Pushed onto its axle, a bin wheel has to lock itself; this pin does that from a radial pocket in the plastic hub. Radii are from the wheel's axis. The axle's journal has radius 10.75 mm, with a groove 7 mm wide down to radius 8, and its bevelled end starts at radius 7. The pocket is 6.4 mm across out to radius 19 and at least 9.4 mm beyond. A spring, 6.9 mm inside and 8.5 outside, pushes inward from radius 21.5 with 6 to 10 N, and a stop at radius 35.8 must limit the lift to 3.5 mm. For service a screwdriver, through a 4 mm wide window from radius 16 to 26, draws the pin back. It works outdoors, in damp, and 200,000 are needed a year.

The pin is 6 mm steel wire with a collar in the middle, a shape that cold heading makes in one blow without waste. The grade is C10C, soft enough to upset.

The collar is 9 mm across and 2.5 mm thick. It stops on the pocket's step, carries the spring and gives the screwdriver an edge. With the collar seated, the tip stands at radius 8.2 mm: 2.55 mm deep in the groove of a centred axle and 0.2 mm off its bottom. The axle's bevel starts below the tip, so it can lift it. After 3.5 mm the tip is at 11.7 mm, clear of the journal by 0.95.

Both ends are 10.8 mm long, so the pin can't be fitted the wrong way round. Tumbling rounds the edges to about 0.3 mm, and zinc plating protects it from damp.

The model, in CadQuery:

```python
"""Lock pin. Z points outward along the wheel's radius; z = 0 is the collar's inner face, which seats at radius 19.

LOCK_TIP, LOCK_SEAT, SPRING_SEAT and LOCK_TAIL are radii from the wheel's axis.
"""

import cadquery as cq

LOCK_TIP = 8.2
LOCK_SEAT = 19
LOCK_D = 6
COLLAR_D = 9
COLLAR_H = 2.5
SPRING_SEAT = LOCK_SEAT + COLLAR_H
LOCK_TAIL = SPRING_SEAT + LOCK_SEAT - LOCK_TIP  # as long as the tip, so that the pin works either way round

pin = (
    cq.Workplane("XY", origin=(0, 0, LOCK_TIP - LOCK_SEAT))
    .circle(LOCK_D / 2)
    .extrude(LOCK_TAIL - LOCK_TIP)
)
collar = cq.Workplane("XY").circle(COLLAR_D / 2).extrude(COLLAR_H)

result = pin.union(collar).edges("%CIRCLE").fillet(0.3)
```
